- Cross rod in the hips of a walking toy. It carries the passive rear link of both legs, which swing 9° each way, 48 times a minute.
- Distances are from the toy's centre plane, the same on both sides.
- A two-part plastic frame closes on the rod from left and right. Its outer faces are at 7.5 mm, with 3.94 mm holes over the last 3 mm. At the centre it has a pocket 5.6 mm across and 2.1 mm wide.
- Each link has an eye of 4.15 mm bore, 16 mm long, centred at 31.5 mm.
- The leg shell closes the space at 39.7 mm.
- The legs are pushed on from the sides by hand, with the eyes out of sight.
- Worst load: 67 N across the rod at the middle of one eye.
- 200,000 a year, indoors, lightly greased.

The frame's holes and the eyes leave room for a 4 mm rod. The load acts 31.5 - 7.5 = 24 mm outside the frame, so the stress there is 67 × 24/6.3 = 256 MPa. Cold-drawn C10C carries that, and the wire can be headed straight from the coil.

Heading also upsets a collar in the middle, 5.4 mm across and 2 mm long. The frame's pocket closes on it, so the rod can't creep sideways even if the press fit relaxes. The frame's holes, 0.06 mm tight, grip the plain steel.

At 79 mm the rod ends level with the outer ends of the eyes, 0.2 mm short of the leg shells. Since the fitter can't see the eyes, both ends taper to 2 mm over a length of 2.4 mm and find their own way in. That still leaves 13.6 mm of each eye on the full diameter.

The part in CadQuery (millimetres):

```python
"""Rear rod."""

import cadquery as cq

REAR_ROD_D = 4
REAR_ROD_L = 79
ROD_COLLAR = (1.4, 2)


def rear_rod_outline():
    """Long points find the idlers' eyes."""
    r, end = REAR_ROD_D / 2, REAR_ROD_L / 2
    run, length = 1, 2.4
    # A rod with a collar in its middle, which the halves of the hip frame close on.
    collar_r, collar_end = r + ROD_COLLAR[0] / 2, ROD_COLLAR[1] / 2
    return [
        (0, -end),
        (r - run, -end),
        (r, -end + length),
        (r, -collar_end),
        (collar_r, -collar_end),
        (collar_r, collar_end),
        (r, collar_end),
        (r, end - length),
        (r - run, end),
        (0, end),
    ]


outline = rear_rod_outline()

result = cq.Workplane("XZ").polyline(outline).close().revolve(360, (0, 0, 0), (0, 1, 0))
```
